Design the piece that hangs an equipment pod under a helicopter's frame; there is one ahead of the rotor mast and one behind it, 40 a year in all.

Use the pod's top face as zero height and the machine's middle plane as centre. The pod has two 4.5 mm holes, 31 mm to each side; their screws come from inside the pod, through 2.5 mm of sheet. The frame is two 2 mm plates with inner faces 40 mm to each side. Each has 4.5 mm holes at heights of 37 and 50 mm, reached from outside. A deck's flanges start at 61 mm.

A hard landing puts about 600 N on one hanger. The rotor shakes everything at 21.7 Hz, and the pod must not swing on its mounting. Every gram counts.

The pod mustn't swing, so I use a rigid closed frame and no rubber. It is milled from 8 mm 6061 plate, 80 mm wide to fill the space between the side plates, and 55 mm high, which leaves 6 mm below the deck.

A window of 53 x 43 mm takes out about half the metal. What remains is two legs 13.5 mm wide, joined by 6 mm bars at top and bottom, so the piece can't lean like an open bracket. The window's 6 mm corners suit an ordinary cutter.

All threads are M4, tapped into the legs: two from below, 11 deep, and two from each side, 7.5 deep. No nuts are needed where no spanner reaches. At 600 N each leg carries 300 N on at least 71 mm² beside its thread, or 4 MPa. Stiffness sets the sizes, not strength.

The part in OpenSCAD (millimetres):

```openscad
// Pod hanger. Flat, across the frames: its y points up from the pod's top.

$fn = 96;
eps = 0.01;

SIDES = [1, -1];  // port, starboard
PITCH = 0.7;  // metric coarse thread, M4

POD_Z = [153, 287];
HANGER_Y = 31;
EAR_Z = 324;
FRAME_HALF = 40;
HANGER_T = 8;
HANGER_SCREWS = [EAR_Z, EAR_Z + 13];

heights = [for (z = HANGER_SCREWS) z - POD_Z[1]];
top = heights[1] + 5;

module oblong(u0, u1, v0, v1, radius = 0) {
    translate([u0 + radius, v0 + radius])
        offset(r = radius)
            square([u1 - u0 - 2 * radius, v1 - v0 - 2 * radius]);
}

// A hole up along z from the origin, open at its start.
module hole(d, depth) {
    translate([0, 0, -eps])
        cylinder(d = d, h = depth + eps);
}

// Blind threads, drilled three pitches deeper.
module tapped(d, depth) {
    hole(d, depth);
    hole(d - PITCH, depth + 3 * PITCH);
}

difference() {
    linear_extrude(HANGER_T)
        oblong(-FRAME_HALF, FRAME_HALF, 0, top);

    translate([0, 0, -eps])
        linear_extrude(HANGER_T + 2 * eps)
            oblong(-26.5, 26.5, 6, top - 6, 6);

    for (s = SIDES) {
        translate([s * HANGER_Y, 0, HANGER_T / 2])
            rotate([-90, 0, 0])
                tapped(4, 11);

        for (y = heights)
            translate([s * FRAME_HALF, y, HANGER_T / 2])
                rotate([0, -90 * s, 0])
                    tapped(4, 7.5);
    }
}
```
